Needed: 378,000 a year of a crimped spring contact that joins one wire to a pad on a sliding tongue. Dimensions in mm from the step that stops the contact in its cavity.
- Cavity 1.48 square, running at least 9.2 to the open rear. Ahead of the step, a groove 1.08 wide runs 6.5 forward.
- The tongue, 2.0 thick, has its mid-plane 1.79 from the cavity's middle. Its tip comes from the front and ends at least 0.4 behind the step.
- Catch edges 4.2 behind the step: a window 1.0 wide in the outer wall, and a pocket 0.73 wide and 0.4 deep in the inner.
- Wire: 24 AWG, 1.1 over the insulation, 1 A, tugged with 8 N.
- 12,500 dockings in dusty factory air; alcohol wiping.

A leaf aimed at the tongue would stub on it, so one wall runs 4.45 ahead of the box and folds back. The tongue then climbs a 15 degree slope to a rounded crest 1.5 ahead of the step, and wipes at least 1.7. The free crest stands 0.5 inside the tongue's face, which gives roughly 0.5 N or a little more, to be tested.

I stamp it from 0.15 phosphor bronze in spring temper. One U channel, 1.38 wide, joins two crimp barrels to a box that fills the cavity.

Each wall has a lance 0.63 wide and 0.29 proud. The pair bears on 0.19 mm², or 42 MPa at 8 N. Their tips stop about 0.19 short of the catch edges, so they have room to spring out. Lance roots have a 0.07 radius. Nickel covers the contact, with gold only on the crest, where it wears.

CAD program (CadQuery, mm):

```python
"""Docking contact. y = 0 is its wire end and its nose points to -y, so the brief's step is at y = -8.1.
The channel's back lies on z = 0, and the outer wall is at +x."""

import math
import cadquery as cq

SIGNAL_T = 0.15
SIGNAL_W = 1.38
BEND_R = 2
CHANNEL_H = 4
CHANNEL_FROM = 16.5
BARRELS = [(0, 4, [(1.3, 90, 2), (3, 80, 2), (0.2, 0, 0)]),  # insulation crimp: from, to, half section, in thicknesses
           (6.5, 14, [(1.3, 90, 1), (0.7, 150, 0.55), (0.8, 0, 0)])]  # conductor crimp, without its serrations
FLARES = (20, 0)  # of their wings before crimping
DOCK_BOX, DOCK_BOX_H = (7.3, 8.1), 1.38
DOCK_LANCE_W, LANCE_ROOT_R, DOCK_LANCE = 0.63, 0.07, [(0.18, -5.6, 0.3), (3.0, 0, 0)]  # one on each wall
DOCK_LEAF_W, DOCK_LEAF = DOCK_BOX_H - (BEND_R + 1) * SIGNAL_T, [(3.85, 90, 0.45), (0.16, 75, 0.45), (2.4, 45, 0.45), (0.3, 0, 0)]  # 0.5 N on the tongue


def bend(outline, way, angle, radius):
    """Continue an outline that runs in direction way with a tangent arc."""
    chord = 2 * radius * math.sin(math.radians(abs(angle) / 2))
    toward = math.radians(way + angle / 2)
    return outline.tangentArcPoint((chord * math.cos(toward), chord * math.sin(toward)), relative=True)


def section(plane, start, legs, t):
    """The edge of a bent strip whose middle line leaves start along x; the last leg is straight."""
    outline = cq.Workplane(plane).moveTo(start[0], start[1] - t / 2)
    way = 0
    for length, angle, radius in legs:
        outline = outline.polarLine(length, way)
        if angle:
            outline = bend(outline, way, angle, radius + t if angle > 0 else radius)
            way += angle
    outline = outline.polarLine(t, way + 90)
    for length, angle, radius in reversed(legs):  # back along the other side
        if angle:
            outline = bend(outline, way + 180, -angle, radius if angle > 0 else radius + t)
            way -= angle
        outline = outline.polarLine(length, way + 180)
    return outline.close()


def channel(t, width, height):
    """The legs of half a U section."""
    corner = (BEND_R + 1) * t
    return [(width / 2 - corner, 90, BEND_R * t), (height - corner, 0, 0)]


def unrolled(legs, t):
    return sum(length + math.radians(abs(angle)) * (radius + t / 2) for length, angle, radius in legs)


def wings(t, width, crimped):
    """From, to and half section of the two crimp barrels."""
    for (start, end, legs), flare in zip(BARRELS, FLARES):
        shut = [(n * t, angle, r * t) for n, angle, r in legs]
        floor, (upright, _, _) = channel(t, width, CHANNEL_H * t)
        foot = [floor, (upright, -flare, BEND_R * t)]
        yield start * t, end * t, shut if crimped else [*foot, (unrolled(shut, t) - unrolled(foot, t), 0, 0)]


def half_section(t, y, legs):
    """The section of a terminal's +x half at a length from its back end."""
    return section(cq.Plane.named("XZ", (0, -y, 0)), (0, t / 2), legs, t)


def wall(t, start, end, legs):
    """A length of a terminal's +x half."""
    return half_section(t, start, legs).extrude(end - start)


def finger(root, top, width, legs):
    """A spring that runs from a signal terminal's +x wall toward the nose; a positive angle bends it inward."""
    plane = cq.Plane(origin=(0, 0, top), xDir=(0, -1, 0), normal=(0, 0, -1))
    return section(plane, (root, (SIGNAL_T - SIGNAL_W) / 2), legs, SIGNAL_T).extrude(width)


def terminal_back(t, width, box, height, crimped):
    """The +x half of the contact without its lance and leaf: one channel that carries two crimp barrels and the box that fills the cavity."""
    low = channel(t, width, CHANNEL_H * t)
    barrels = list(wings(t, width, crimped))
    ends = [[legs[0], (CHANNEL_H * t - t - legs[0][2], 0, 0)] for legs in (barrels[0][2], barrels[1][2], low)]
    back = wall(t, CHANNEL_FROM * t, box[0], low).union(wall(t, *box, channel(t, width, height)))
    for k, reach in ((1, CHANNEL_FROM * t), (0, barrels[1][0])):  # the crimper draws the channel in toward each barrel
        neck = cq.Solid.makeLoft(
            [half_section(t, barrels[k][1], ends[k]).val(), half_section(t, reach, ends[k + 1]).val()], True
        )
        back = back.union(cq.Workplane(obj=neck)).union(wall(t, *barrels[k]))
    return back


def notch(y, z):
    """Selects the edge through a wall's thickness at this length and height."""
    return cq.selectors.NearestToPointSelector(((SIGNAL_W - SIGNAL_T) / 2, -y, z))


crimped = True

# lies on its side: each wall has a lance, and the outer wall runs on as a leaf that is folded back
lance = finger(DOCK_BOX[0], DOCK_BOX_H, DOCK_LANCE_W, DOCK_LANCE).mirror("XZ", (0, -DOCK_BOX[0], 0))
contact = (
    terminal_back(SIGNAL_T, SIGNAL_W, DOCK_BOX, DOCK_BOX_H, crimped)
    .union(lance)
    .edges("|X")
    .edges(notch(DOCK_BOX[0], CHANNEL_H * SIGNAL_T) + notch(DOCK_BOX[0], DOCK_BOX_H - DOCK_LANCE_W))
    .fillet(LANCE_ROOT_R)
)
contact = contact.mirror("YZ", union=True)
contact = contact.union(finger(DOCK_BOX[1], DOCK_BOX_H, DOCK_LEAF_W, DOCK_LEAF))

result = contact
```
